- Job: the swinging bar that closes the window of a key-ring carabiner.
- Datum: pivot centre; u along the shut gate, v away from the window.
- Hinge: a lug 2.2 mm thick, ending at u = 3.3. A 2.5 mm rivet has 3.7 mm heads that bear 6.6 mm apart.
- Far end: a fixed nose 2.2 mm thick. Its underside slopes at 45° through (27, −4.3) and must stop the gate when shut.
- Open stop: after 45° inward, the window side lands on a flat 4.5 mm from the pivot, ending at u = 6.5.
- Inside: a coil spring 4.2 mm across on the line v = −0.5, from u = 6.8, 13.3 mm long when shut. It goes in from the hinge end, followed by a flat steel pusher 1 mm thick, through which it presses on the lug. The pusher's 4.2 mm collar slides in the gate's bore.
- Load: 50 N at the end when fully open.
- Rubs against keys; pleasant to the thumb.
- Quantity: 100,000 a year.

A round bar suits the thumb and can be turned, bored and sawn. It is aluminium 6061-T6, 8 mm across and 32.5 mm long, with 2 mm end radii, anodised black. Its axis is at v = −0.5, so that the window side meets the flat at 4.5 mm.

The bore is 4.5 mm across, which guides the spring and the pusher's collar and leaves 1.75 mm of wall. Its floor at u = 20.1 sets the spring's fitted length.

The hinge slot is 2.35 mm wide, 0.15 mm more than the lug. Over the 7.3 mm where the two overlap, that lets the far end wander about 0.6 mm to each side, so the end slot is 3.6 mm wide and passes the nose by 0.7 mm a side. Its floor is cut along the nose's 45° line and takes the closing stop.

The rivet hole is 2.6 mm. Flat seats 4 mm across sink the heads about level with the bar.

The model, in CadQuery:

```python
"""Gate."""

from math import radians, tan
import cadquery as cq

GATE_D, GATE_TAIL, GATE_TIP, GATE_END_R = 8, -4, 28.5, 2
GATE_V = -0.5  # the bar's axis, beside the rivet
SLOT_W, SLOT_FLOOR = 2.35, 4  # leaves the tip 0.6 of play to each side
NOSE_SLOT_W = 3.6
CATCH, CATCH_ANGLE = (27, -4.3), 45  # a point on the nose's slanted face, and its slope
BORE_D, BORE_FLOOR = 4.5, 20.1
RIVET_HOLE, RIVET_SEAT_D, RIVET_SEAT_Z = 2.6, 4, 3.3


def catch_u(v):
    return CATCH[0] - (v - CATCH[1]) / tan(radians(CATCH_ANGLE))


CATCH_LINE = [(catch_u(v), v) for v in (4, -7)]  # where nose and slot floor meet, run out past both

tail = cq.Workplane("YZ", origin=(GATE_TAIL, GATE_V, 0))
gate = tail.circle(GATE_D / 2).extrude(GATE_TIP - GATE_TAIL).edges("%CIRCLE").fillet(GATE_END_R)
bore = tail.circle(BORE_D / 2).extrude(BORE_FLOOR - GATE_TAIL)

# slot for the lug
lug_slot = (
    cq.Workplane("XY")
    .center(SLOT_FLOOR - GATE_D, 0)
    .rect(2 * GATE_D, 2 * GATE_D)
    .extrude(SLOT_W / 2, both=True)
)

# slot for the nose; its slanted floor stops the shut gate
nose_slot = (
    cq.Workplane("XY")
    .polyline([*CATCH_LINE, (CATCH_LINE[1][0], CATCH_LINE[0][1])])
    .close()
    .extrude(NOSE_SLOT_W / 2, both=True)
)

gate = gate.cut(bore).cut(lug_slot).cut(nose_slot)

for plane, z in (("XY", GATE_D / 2), ("YX", -GATE_D / 2)):
    gate = (
        gate.copyWorkplane(cq.Workplane(plane, origin=(0, 0, z)))
        .pushPoints([(0, 0)])
        .cboreHole(RIVET_HOLE, RIVET_SEAT_D, GATE_D / 2 - RIVET_SEAT_Z, GATE_D / 2)
    )

result = gate
```
